A pipette's removable head turns in the handle on this tube, and the piston drive runs through it. Heights in mm from the handle socket's lower face.
- Socket: bore 9.8, narrowing to 9.45 at its floor, 19.6 up.
- Under that face: a 9 x 1.2 rubber friction ring, squeezed to 1. The coupling nut holds the tube up by a lip, top at -2.65, bore 9.5, fitted from below; its thread crests measure 11.92.
- Head body: two halves clamp the tube below -15. Their web, -21.85 to -23.75, has a 7.3 wide slot to key it.
- Pushrod: 4 across; its 6.4 head has its underside at 17.8, drops 18.5 and must stay guided. Return spring: 6.4 outside, 37.8 long at rest.
- Pushbar: top at -26.2; stop it 0.4 higher.
- Loads: 80 N up, 50 N down.
- Autoclaved at 121 °C. 10,000 yearly.

Everything here is concentric: socket outside, spring and pushrod inside. That leaves walls of 1 to 1.4 mm, which must stay stiff after steam at 121 °C, so I mould the tube in PEI.

The upper end tapers from 9.7 to 9.35 mm, like the socket, with 0.05 mm a side when home. It loosens as soon as the head is drawn out. It reaches up to 18.8 mm, so the pushrod's head is still 1 mm inside at rest.

An 11.5 mm flange fills the space between ring and lip and clears the nut's thread. Below it the tube is a plain 9.2 mm, so the nut slips on from the foot.

Two flats, 7.2 mm apart and 2 mm high, take the body's web. They stop rotation, and their shoulders carry the tip-loading push: 80 N on about 7 mm² is 11 MPa.

The spring stands on a floor at -20 mm, with a 4.5 mm hole for the rod. The foot ends at -25.8 mm, where it stops the pushbar.

CAD program (build123d, mm):

```python
"""Neck tube. Its flange rests on the nut's lip. The friction ring lies above the flange, so that its drag goes into the handle and not into the nut.
y runs up the axis; the socket's lower face is at y = -1, so a height in the brief is y + 1."""

from build123d import *

OVERRUN = 0.4
PUSHBAR_Y = -27.2
PUSHROD_D = 4
NECK_D, NECK_BORE, NECK_FLOOR, NECK_TOP, NECK_FLANGE_D, SPIGOT_D = 9.2, 6.8, -21, 17.8, 11.5, (9.7, 9.35)
NECK_FOOT, NECK_FLATS, FLATS_Y = PUSHBAR_Y + OVERRUN, 7.2, (-24.8, -22.8)
COLLAR_Y = -1
NUT_LIP_Y = -3.65
RING_GAP = 1


def across(y):
    """The plane square to the pipette's axis at y, facing up."""
    return Plane((0, y, 0), x_dir=(1, 0, 0), z_dir=(0, 1, 0))


def turned(*profile):
    """The solid of a profile of (radius, y) about the pipette's axis."""
    with BuildPart() as part:
        with BuildSketch():
            Polygon(*profile, align=None)
        revolve(axis=Axis.Y)
    return part.part


def round_bar(d, y0, y1):
    return turned((0, y0), (d / 2, y0), (d / 2, y1), (0, y1))


hole = PUSHROD_D / 2 + 0.25
with BuildPart() as part:
    add(round_bar(NECK_D, NECK_FOOT, COLLAR_Y))
    add(turned((0, COLLAR_Y), (SPIGOT_D[0] / 2, COLLAR_Y), (SPIGOT_D[1] / 2, NECK_TOP), (0, NECK_TOP)))  # the pushrod's head never leaves it
    add(round_bar(NECK_FLANGE_D, NUT_LIP_Y, COLLAR_Y - RING_GAP))
    with BuildSketch(across(FLATS_Y[0])):  # two flats key it in the head body
        Circle(NECK_D)
        Rectangle(NECK_FLATS, 2 * NECK_D, mode=Mode.SUBTRACT)
    extrude(amount=FLATS_Y[1] - FLATS_Y[0], mode=Mode.SUBTRACT)
    add(turned((0, NECK_FOOT), (hole + 0.06, NECK_FOOT), (hole, NECK_FLOOR), (NECK_BORE / 2 - 0.1, NECK_FLOOR),
               (NECK_BORE / 2 + 0.25, NECK_TOP), (0, NECK_TOP)), mode=Mode.SUBTRACT)

result = part.part
```
